The worm of a rotary indexer runs in a tube that must also move it towards the wheel, to take up at least 0.2 mm of backlash either way with the spindle in place. Distances run along the worm from below the spindle's axis: the body's 52 mm bore, its centre 1.5 mm behind the worm's, spans 67 mm left to 90 mm right, with a pocket 78 mm across from 67 to 81 mm left; two 40 mm bearing cups have their outer ends 60.25 mm left and 77.25 mm right, held by rings threaded M42 × 1.5, the right one seated on the tube's end, 0.1 mm proud of the body's face at 92 mm right; a 126 mm wheel dips in from 75 mm above the worm. Two opposed M6 screws in the body, 71 mm left and 14 mm above and below the axis, push from behind to turn the tube; it works in oil under 3.4 kN of worm thrust, at 400 a year.

Turning an off-centre bore moves the worm with two round fits and no slide. The tube is ductile iron: the outside is turned on one centre and the bore on another, 1.5 mm away, and the openings are milled.

- **Travel:** 15° moves the worm 1.5 × sin 15° = 0.39 mm. With 20° flanks, backlash changes by 2 × 0.39 × tan 20° = 0.28 mm each way.
- **Bore:** 40 mm for the cups. The M42 threads at both ends are larger, so the cups pass through them. The thin side keeps 4.5 mm of wall at the cups.
- **Window:** 88 mm long and open from 9 mm above the axis. The wheel comes down to 12 mm and is 79 mm long where it enters the tube.
- **Flange:** 76 mm across and 8 mm thick. The adjusting screws bear on a flat, and four curved slots let M5 screws lock the tube anywhere in its 15° each way.
- **Oil:** a 10 mm hole underneath joins the bore to the bath.

The part in OpenSCAD (millimetres):

```openscad
// Eccentric tube. z runs to the right along the worm, from below the spindle's axis;
// x points down and y to the rear, from the centre of the tube's outside.

$fn = 96;
eps = 0.01;

FIT = 0.02;
CLEAR = 5.5;  // M5

BODY_RIGHT = 92;
ECCENTRIC = 1.5;
TUBE_R = 26;
TUBE_FLANGE_R = 38;
TUBE_START = -75;
TUBE_SEAT = -67;
TUBE_END = BODY_RIGHT + 0.1;
TUBE_CIRCLE = 64;
TUBE_SWING = 15;
WINDOW_HALF = 44;
WINDOW_AT = 9;
TUBE_FLAT = 27;
WORM_BEARING = [17, 40, 13.25];  // 30203
LEFT_SHOULDER = -47;
RIGHT_SHOULDER = 64;
LEFT_CUP = LEFT_SHOULDER - WORM_BEARING[2];
RIGHT_CUP = RIGHT_SHOULDER + WORM_BEARING[2];
CUP_R = WORM_BEARING[1] / 2;
NUT_THREAD = [42, 1.5];
FLANGE_CHAMFER = 0.5;
END_CHAMFER = 1;
TUBE_OUTSIDE = [
    [0, TUBE_START],
    [TUBE_FLANGE_R - FLANGE_CHAMFER, TUBE_START],
    [TUBE_FLANGE_R, TUBE_START + FLANGE_CHAMFER],
    [TUBE_FLANGE_R, TUBE_SEAT - FLANGE_CHAMFER],
    [TUBE_FLANGE_R - FLANGE_CHAMFER, TUBE_SEAT],
    [TUBE_R - FIT, TUBE_SEAT],
    [TUBE_R - FIT, TUBE_END - END_CHAMFER],
    [TUBE_R - FIT - END_CHAMFER, TUBE_END],
    [0, TUBE_END]
];
TUBE_THREADS = [LEFT_CUP + 1, RIGHT_CUP + 3];  // inner ends of the threads
TUBE_INSIDE = [
    [0, TUBE_START - eps],
    [NUT_THREAD[0] / 2, TUBE_START - eps],
    [NUT_THREAD[0] / 2, TUBE_THREADS[0]],
    [CUP_R, TUBE_THREADS[0]],
    [CUP_R, TUBE_THREADS[1]],
    [NUT_THREAD[0] / 2, TUBE_THREADS[1]],
    [NUT_THREAD[0] / 2, TUBE_END + eps],
    [0, TUBE_END + eps]
];
TUBE_DRAIN = 10;
TUBE_SLOTS = [25, 155, 230, 310];

function arc(r, from, to, steps, centre = [0, 0]) =
    [for (i = [0:steps])
        let (a = from + (to - from) * i / steps)
        centre + r * [cos(a), sin(a)]];

// A slot along an arc about the origin, with round ends.
module slot_arc(r, swing, width) {
    w = width / 2;
    polygon(concat(
        arc(r + w, -swing, swing, 12),
        arc(w, swing + 7.5, swing + 172.5, 22, r * [cos(swing), sin(swing)]),
        arc(r - w, swing, -swing, 12),
        arc(w, 187.5 - swing, 352.5 - swing, 22, r * [cos(swing), -sin(swing)])
    ));
}

// A box between three pairs of coordinates.
module block(xs, ys, zs) {
    translate([xs[0], ys[0], zs[0]])
        cube([xs[1] - xs[0], ys[1] - ys[0], zs[1] - zs[0]]);
}

difference() {
    rotate_extrude() polygon(TUBE_OUTSIDE);

    // eccentric bore
    translate([0, -ECCENTRIC, 0])
        rotate_extrude() polygon(TUBE_INSIDE);

    // window
    block([-TUBE_R - 1, -WINDOW_AT], [-TUBE_R - 1, TUBE_R + 1], [-WINDOW_HALF, WINDOW_HALF]);

    // flat on the flange
    block([-TUBE_FLANGE_R - 1, TUBE_FLANGE_R + 1], [TUBE_FLAT, TUBE_FLANGE_R + 1], [TUBE_START - eps, TUBE_SEAT + eps]);

    // slots in the flange
    for (angle = TUBE_SLOTS)
        translate([0, 0, TUBE_START - eps])
            rotate([0, 0, angle])
                linear_extrude(TUBE_SEAT - TUBE_START + 2 * eps)
                    slot_arc(TUBE_CIRCLE / 2, TUBE_SWING, CLEAR);

    // drain
    rotate([0, 90, 0])
        cylinder(d = TUBE_DRAIN, h = TUBE_R + 1);
}
```
